- The opening spring of a circuit breaker stands under a steel deck. This part keeps it straight, guides its moving seat, and holds both in place until the levers below are fitted.
- Datum: deck underside; sizes count downward. The deck is 12.7 mm thick, with an M12 hole right through. Nothing may stand out above it.
- Spring: 31.5 mm outside, 20.9 mm inside, 86.5 mm free, about 52 N/mm. Its upper end bears on the deck; with the breaker open it is 76.6 mm long.
- Seat under the spring: 16 mm bore, 19.1 mm long, lower end at 95.7 mm. It rises 14 mm on closing; adjustment may lower it by up to 4 mm.
- Two lever pins lift the seat. Their ends stand 10.5 mm either side of the axis.
- A floor tray lies at 128 mm.
- 10,000 strokes, indoors.
- One a breaker, 150 a year.

One turned pin does all three jobs. It is C45 steel, zinc plated, and screws into the deck from below.

- The shank is 15.9 mm across: 0.1 mm under the seat's bore, so the seat slides without tilting, and 2.5 mm clear of the coils.
- It is 100 mm long to the head. The seat normally stops 4.3 mm short of it, which leaves room for the 4 mm of adjustment.
- Before the levers are fitted, the seat rests on the head with the spring still squeezed by 5.6 mm, about 290 N. Nothing can fall out.
- The thread reaches 12 mm above the shoulder. It catches in the deck while the spring is still loose, then draws the spring up. It ends 0.7 mm below the deck's top.
- A 9.5 mm neck under the thread lets the shoulder seat fully.
- The shoulder alone won't hold the pin tight through 10,000 strokes. It could shake loose and drop toward the tray, so the thread goes in with medium thread lock. A spanner can still undo it.
- The head is 20 mm across, to pass between the lever pins, with 17 mm flats for a spanner.

CAD program (FreeCAD, mm):

```python
"""Opening spring guide. Its shoulder under the deck is z = 0."""

from math import radians, sin
import FreeCAD as App
import Part
from FreeCAD import Vector

T13 = 12.7
PLAY = 0.05  # off a shaft that runs in a bush
SPANNER, SPANNER_LENGTH = 17, 8  # flats on round pieces that are screwed home
DECK_Z = 280
JACK = (315, 184)
POLE_ARM, POLE_ANGLE = 45, -8
LEVER_PIN_Z = JACK[1] + POLE_ARM * sin(radians(POLE_ANGLE))
LEVER_PIN_D = 12
SEAT_BORE = 16
SEAT_T = 7
SEAT_SLEEVE = 12.1
SEAT_Z = LEVER_PIN_Z + LEVER_PIN_D / 2
WIPE_SPRING_Z = SEAT_Z + SEAT_T
OPENING_SPRING = DECK_Z - T13 - WIPE_SPRING_Z
WIPE_RANGE = 4
SIDES = (-1, 1)


def turned(profile):
    """Revolves corners (radius, z) about Z."""
    points = [Vector(r, 0, z) for r, z in profile]
    face = Part.Face(Part.makePolygon(points + points[:1]))
    return face.revolve(Vector(0, 0, 0), Vector(0, 0, 1), 360)


def stepped(z0, *steps, edge=0.5):
    """A shaft from z0 in steps (diameter, to z), chamfered at both ends."""
    profile = [(d / 2, z) for (lower, z), (upper, _) in zip(steps, steps[1:]) for d in (lower, upper)]
    r0, r1, z1 = steps[0][0] / 2, steps[-1][0] / 2, steps[-1][1]
    return turned([(0, z0), (r0 - edge, z0), (r0, z0 + edge), *profile, (r1, z1 - edge), (r1 - edge, z1), (0, z1)])


def flats(shape, across, z0, z1):
    """Two flats that face along X."""
    for s in SIDES:
        x0 = min(s * across / 2, s * 60)
        shape = shape.cut(Part.makeBox(60 - across / 2, 120, z1 - z0, Vector(x0, -60, z0)))
    return shape


head = -round(OPENING_SPRING + SEAT_T + SEAT_SLEEVE + WIPE_RANGE)
part = stepped(head - SPANNER_LENGTH, (20, head), (SEAT_BORE - 2 * PLAY, 0), (9.5, 3), (12, 12), edge=1)  # M12, goes in with medium thread lock
part = flats(part, SPANNER, head - SPANNER_LENGTH, head)

result = part.removeSplitter()
Part.show(result)
```
